Inside the end cap of a linear guide, two circuits of 4.763 mm balls turn back through 180 degrees, one above the other. This part is the inner wall of both turns.

Measured from the part's middle, on the flat end of the steel body that it lies against:

- turn centres 4.67 mm above and below, 1.5 mm off the body's end
- turn radius 4 mm at the ball's centre, passage 5.1 mm; the two turns lean apart, each by 14 degrees, going away from the rail
- ball speed up to 1 m/s
- the cap's seat for the part is 17.8 mm long, 4.6 mm wide and 3.8 mm deep, with a half-round floor of 2.3 mm radius
- the cap has a 1.92 mm hole on the middle axis, open from 3.8 to 7.5 mm off the body
- grease arrives at the top end, 8.8 mm up, and must reach both circuits evenly, on the side towards the rail
- the same part serves both sides of the rail, turned half round on the body's end, so either of its ends may be the top one
- the part must stay in the cap while the cap is handled before assembly

800,000 are needed a year.

The part is a half-round bar of 2.2 mm radius on a flat back, 17.6 mm long, with the two turns cut across it. At the bottom of each groove 1.45 mm of radius remains, which is the 4 mm turn less half the passage.

Moulded in acetal it parts at the flat back and has no undercut. Turning a ball of 0.44 g at 1 m/s takes about 0.1 N, so strength is no issue.

A 2 mm peg presses into the 1.92 mm hole and holds the guide until the body's end shuts it in.

Grease needs no drilled holes. A groove 1.2 mm wide and deep runs along the back, closed by the body. At the middle it crosses to the rail side and meets a slot 6.4 mm long that opens into both turns. Both branches are equally long, so neither circuit is favoured.

CAD program (FreeCAD, mm):

```python
"""Return guide."""

import FreeCAD as App
import Part
from FreeCAD import Vector
from math import radians, sin, tan

ROW_RISE = 3.7
PASSAGE = 5.1
TURN_R, TURN_TILT, TURN_LEAD = 4, 14, 1.5  # the turns lean apart and begin inside the cap
TURN_RISE = ROW_RISE + TURN_R * sin(radians(TURN_TILT))
LEAD_IN = 0.3
DRAFT = 0.6
GUIDE_R, GUIDE_L, GUIDE_DUCT, FEED_W, FEED_L = 2.2, 17.6, 1.2, 0.9, 6.4
PEG = 2
PEG_TOP = 6
SIDES = (1, -1)


def rectangle(width, length, z):
    """A rectangular wire about the Z axis, at height z."""
    x, y = width / 2, length / 2
    return Part.makePolygon([Vector(-x, -y, z), Vector(x, -y, z), Vector(x, y, z), Vector(-x, y, z), Vector(-x, -y, z)])


def guide_blank(play=0):
    """A half-round bar on a flat back: the return guide before its grooves. With play it would be the seat in the cap."""
    r = GUIDE_R + play
    y = -GUIDE_L
    left, right = Vector(-r, y, TURN_LEAD), Vector(r, y, TURN_LEAD)
    back = Part.makePolygon([left, Vector(-r, y, 0), Vector(r, y, 0), right])
    arc = Part.Arc(right, Vector(0, y, TURN_LEAD + r), left).toShape()
    bar = Part.Face(Part.Wire(back.Edges + [arc])).extrude(Vector(0, 2 * GUIDE_L, 0))

    width, length = 4 * r, GUIDE_L + 2 * play
    inset = 2 * PEG_TOP * tan(radians(DRAFT))
    drafted = Part.makeLoft(
        [rectangle(width, length, 0), rectangle(width - inset, length - inset, PEG_TOP)], True, True
    )
    return bar.common(drafted)


def turn_room():
    """A mouth on the cap's inner face, carried in and round half a turn."""
    mouths = [
        Part.makeCylinder(PASSAGE / 2, TURN_LEAD, Vector(side * TURN_R, 0, -TURN_LEAD)) for side in SIDES
    ]
    profile = Part.Face(Part.Wire(Part.makeCircle(PASSAGE / 2, Vector(TURN_R, 0, 0))))
    turn = profile.revolve(Vector(0, 0, 0), Vector(0, -1, 0), 180)
    return turn.multiFuse(mouths)


def guide_ducts():
    """Grease runs down the guide's back to its middle, crosses, and divides there: both rows have the same way to go."""
    along = Part.makeBox(GUIDE_DUCT, GUIDE_L, GUIDE_DUCT, Vector(-GUIDE_DUCT / 2, -GUIDE_L / 2, 0))
    across = Part.makeBox(GUIDE_R, GUIDE_DUCT, GUIDE_DUCT, Vector(-GUIDE_R, -GUIDE_DUCT / 2, 0))
    feed = Part.makeBox(FEED_W, FEED_L, GUIDE_DUCT, Vector(-GUIDE_R, -FEED_L / 2, 0))
    return along.multiFuse([across, feed]).removeSplitter()


guide = guide_blank()
# The inner walls of two turns
room = turn_room()
for up in SIDES:
    place = App.Placement(Vector(0, up * TURN_RISE, TURN_LEAD), App.Rotation(Vector(0, 0, 1), up * TURN_TILT))
    guide = guide.cut(room.transformed(place.toMatrix()))
# The peg is pressed into the cap; the body's end then shuts the guide in
peg = Part.makeCylinder(PEG / 2, PEG_TOP)
peg = peg.makeChamfer(LEAD_IN, [e for e in peg.Edges if e.CenterOfMass.z > PEG_TOP - 0.01])
guide = guide.fuse(peg).removeSplitter()
guide = guide.cut(guide_ducts())

result = guide.removeSplitter()
Part.show(result)
```
